- The rotating shell of an external-rotor motor: holds the magnets, closes their magnetic circuit and carries torque to the fan wheel.
- Datum: core's middle plane and motor axis; "front" is the inlet side.
- Magnets: ten, 129.9 mm across outside, 64 mm long, centred on the datum. Each spans 32 degrees from a 56.8 mm radius, with 0.36 T in the gap.
- Hub: 30 mm spigot, 5 mm long, its shoulder 46 mm in front.
- Winding: ends 41.3 mm in front.
- Wheel's carrier ring: 138.2 mm bore, 24 to 31 mm behind.
- Fixed flange: a groove from 127 to 140 mm across at its root, 52.5 mm behind. The running gap must be at least 1 mm.
- 5.4 N m at 1,550 rpm. Damp air; shaft level or front end down.
- Quantity: 20,000 yearly.

Half of each pole's flux turns round through the wall: 15.9 mm of magnet at 0.36 T. In 4 mm of steel that is 1.4 T; 3 mm would run at 1.9 T, close to saturation. So the wall stays 4 mm behind the magnets.

Soft drawing steel takes a cup this deep in a press. The sheet is 4.5 mm, and the floor's corner has a 12 mm inside radius so that it doesn't tear. The wall is then bored by 0.5 mm a side to 130 mm, which gives the magnets a true seat. The bore stops 32 mm in front of the middle plane and leaves a step for them to stand on.

The outside is 138 mm, to fit the carrier ring. The mouth ends 48 mm behind the middle plane, inside the fixed groove and more than 1 mm from its sides. Four 4.5 mm holes in the flat of the floor let condensate out when the front points down.

The model, in FreeCAD:

```python
"""Bell. Its axis is z; the core's middle plane lies at z = -32, and the front points to -z."""

import math
import FreeCAD as App
import Part
from FreeCAD import Vector

bell_r, bell_wall, bell_mouth, bell_floor, bell_corner = 65, 4, 16, -78, 12
bell_stock = 0.5  # bored out for the magnets after welding
drains, drain_r, drain_d = 4, 50, 4.5  # for condensate, in the bell's floor
magnet_length = 64
hub_spigot = 30
core_top = -2
core_length = 60
core_mid = core_top - core_length / 2
magnet_z = core_mid - magnet_length / 2


def polar(r, angle):
    return r * math.cos(math.radians(angle)), r * math.sin(math.radians(angle))


drain_holes = [polar(drain_r, k * 360 / drains) for k in range(drains)]


def post(d, z0, z1):
    """A round boss or hole, d across."""
    return Part.makeCylinder(d / 2, z1 - z0, Vector(0, 0, z0))


def cup(r, floor, corner):
    """A post up to the bell's mouth, rounded around its floor."""
    body = post(2 * r, floor, bell_mouth)
    rim = [e for e in body.Edges
           if isinstance(e.Curve, Part.Circle) and abs(e.CenterOfMass.z - floor) < 1e-6]
    return body.makeFillet(corner, rim)


thick = bell_wall + bell_stock
inner_r = bell_r - bell_stock
below, above = bell_floor - 2 * thick, bell_floor + thick  # clear of the floor's two faces

part = cup(inner_r + thick, bell_floor - thick, bell_corner + thick)
part = part.cut(cup(inner_r, bell_floor, bell_corner))
part = part.cut(post(hub_spigot + 0.2, below, above))
part = part.cut(post(2 * bell_r, magnet_z, bell_mouth))  # the magnets stand on its step
for x, y in drain_holes:
    part = part.cut(post(drain_d, below, above).translated(Vector(x, y, 0)))

result = part
Part.show(result)
```
